This block holds a pipetting probe on its vertical slide. The probe is a live electrode, so it must be insulated from the slide and from the motor beside it. 500 a year, and 500 mirrored.

Datum: z = 0 at the slide's underside, y = 0 at the plane where the next channel passes. The slide's web is at y -21, with M3 screws at (x, z) = (9, 24) and (34, 24). Room: x 0 to 47, z 18 to 30.

At (x, y):
- probe (20.5, -4.5): 6 mm tube; its head, 8.2 mm across and 4.2 high, has two flats 7.2 apart on the lowest 1.3 mm. A retainer with M2 screws at x ± 7 clamps it
- squeeze motor on top (20.5, -15.3): 4 mm pilot, M1.6 threads at x ± 4.5, and an M3 screw shaft that passes down through the block
- two sliding 3 mm pins (13 and 28, -10.5)
- fixed 3 mm guide pin (39.5, -10.8)
- M3 shoulder screw from below (33, -4.5)
- 4 mm sensor (8.3, -4.5)

In a plate grip the tube presses sideways with about 80 N, toward y = 0.

I mill it from phenolic laminate: it insulates, stays stiff, and takes reamed seats and threads. Tube and pin seats are reamed in one set-up, so they are parallel.

The block is 38 x 20.7 x 12 mm and ends 0.3 mm short of the other channel's plane. The tube's seat is 6.02 mm and 8 mm long; 80 N on 6 x 8 mm is 1.7 MPa. The wall that takes it, toward y = 0, is only 1.19 mm thick. As a beam of 6 mm, held at both ends, it sees 80 x 6 / 8 = 60 N mm on 8 x 1.19² / 6 = 1.9 mm³, or about 32 MPa; the laminate bears about 100 MPa in bending.

The probe's head sinks 4.0 mm into a pocket, so it stands 0.2 mm proud and the retainer clamps it, not the block. The pocket's lower part is a 7.26 mm slot that keys the flats. Both are open toward y = 0, where there isn't room for a wall. The inner corners have a radius of 2 mm, so the slot still has its full width at the edges of the flats, 1.96 mm behind the probe's axis, and clears them by 0.03 mm a side. With corners of 3 mm it would be only 7.15 mm wide there, and foul them by 0.02 mm a side.

The sliding pins run in 3.05 mm holes over the full 12 mm, and the guide pin is pressed into 2.97 mm. The motor's M1.6 screws come from below in deep counterbores, which leave 4 mm of laminate to clamp.

The model, in CadQuery:

```python
"""Cylinder holder. Insulates the probe, which is the electrode that finds the liquid."""

import math
import cadquery as cq

PITCH = {1.6: 0.35, 2: 0.4, 2.5: 0.45, 3: 0.5, 4: 0.7, 5: 0.8}
CLEAR = {1.6: 1.8, 2: 2.4, 2.5: 2.9, 3: 3.4, 4: 4.5, 5: 5.5}
COUNTERBORE = {1.6: 3.3, 2: 4.2, 2.5: 5.3, 3: 6, 4: 8, 5: 9.5}
LEAD_IN = 0.3
RUNNING = {3: 3.05, 4: 4.05}

WELL_PITCH = 9
WEB_IN = 20.5
PROBE_X, PROBE_V = 20.5, WELL_PITCH / 2
PROBE = (PROBE_X, -PROBE_V)
HOLDER_Z = 18
HOLDER_TOP = 30
GLAND_PROUD = 0.2
Q_SCREW = (PROBE_X, -15.3)
GUIDE_PIN = (39.5, -10.8)
EJECTOR_PIN = (33, -PROBE_V)
GUIDE_FIT = 2.97
YOKE_PINS = [(PROBE_X + s * 7.5, -10.5) for s in (-1, 1)]
HOLDER_SCREWS, HOLDER_STEP = [(x, (HOLDER_Z + HOLDER_TOP) / 2) for x in (9, 34)], 0.5  # a holder lies in a step of its slide
RETAINER_SPAN = 7
TIP_SENSOR = (8.3, -PROBE_V)
CYLINDER = (6, 0.6)
CYLINDER_SEAT = CYLINDER[0] + 0.02  # reamed, for the ground tube
GLAND_D = 8.2
GLAND_H = 4.2
GLAND_FLATS = 7.2
GLAND_KEY = 1.3
GLAND_SINK = GLAND_H - GLAND_PROUD


def holes(plane, points, d, depth):
    """Holes from a plane; the sign of depth is their direction."""
    return plane.pushPoints(points).circle(d / 2).extrude(depth)


def tapped(plane, points, m, depth):
    """Blind threads, drilled three pitches deeper."""
    drilled = holes(plane, points, m - PITCH[m], depth + math.copysign(3 * PITCH[m], depth))
    return holes(plane, points, m, depth).union(drilled)


Q_MOTOR_SCREWS = [(Q_SCREW[0] + s * 4.5, Q_SCREW[1]) for s in (-1, 1)]
RETAINER_SCREWS = [(PROBE_X + s * RETAINER_SPAN, -PROBE_V) for s in (-1, 1)]
GLAND_ROOMS = [(GLAND_D + 0.6, GLAND_SINK - GLAND_KEY + 0.2), (GLAND_FLATS + 0.06, GLAND_SINK)]

high = HOLDER_TOP - HOLDER_Z
front = -WEB_IN - HOLDER_STEP
bottom_plane = cq.Workplane("XY", origin=(0, 0, HOLDER_Z))
top_plane = cq.Workplane("XY", origin=(0, 0, HOLDER_TOP))
front_plane = cq.Workplane("XZ", origin=(0, front, 0))

# The block, with reamed holes for the pins and a lead-in at both ends of each
holder = (
    cq.Workplane("XY", origin=(5, front, HOLDER_Z))
    .box(43 - 5, -0.3 - front, high, centered=False)
    .cut(holes(bottom_plane, [GUIDE_PIN], GUIDE_FIT, high))
    .cut(holes(bottom_plane, YOKE_PINS, RUNNING[3], high))
    .faces("<Z or >Z").edges("%CIRCLE").chamfer(LEAD_IN)
    .edges("|Z and >X and <Y").fillet(1)
    .edges("|Z and >Y").fillet(2)
)

gland_front = -PROBE_V - GLAND_D / 2 - 0.3
for width, deep in GLAND_ROOMS:  # corners of 2 clear the edges of the gland's flats
    room = (
        cq.Workplane("XY", origin=(PROBE_X, gland_front, HOLDER_TOP - deep))
        .box(width, 5 - gland_front, deep, centered=(True, False, False))
        .edges("|Z").fillet(2)
    )
    holder = holder.cut(room)

holder = (
    holder
    # The tube's seat, and the holes for the retainer's screws, the shoulder screw and the sensor
    .cut(holes(bottom_plane, [PROBE], CYLINDER_SEAT, high - GLAND_SINK))
    .cut(tapped(top_plane, RETAINER_SCREWS, 2, -7))
    .cut(tapped(bottom_plane, [EJECTOR_PIN], 3, 7.5))
    .cut(holes(bottom_plane, [TIP_SENSOR], 4.1, high))
    .cut(holes(top_plane, [Q_SCREW], CLEAR[3], -high))
    .cut(holes(top_plane, [Q_SCREW], 4.1, -1))
    .cut(holes(bottom_plane, Q_MOTOR_SCREWS, CLEAR[1.6], high))
    .cut(holes(bottom_plane, Q_MOTOR_SCREWS, COUNTERBORE[1.6], high - 4))
    .cut(tapped(front_plane, HOLDER_SCREWS, 3, -8))
)

result = holder
```
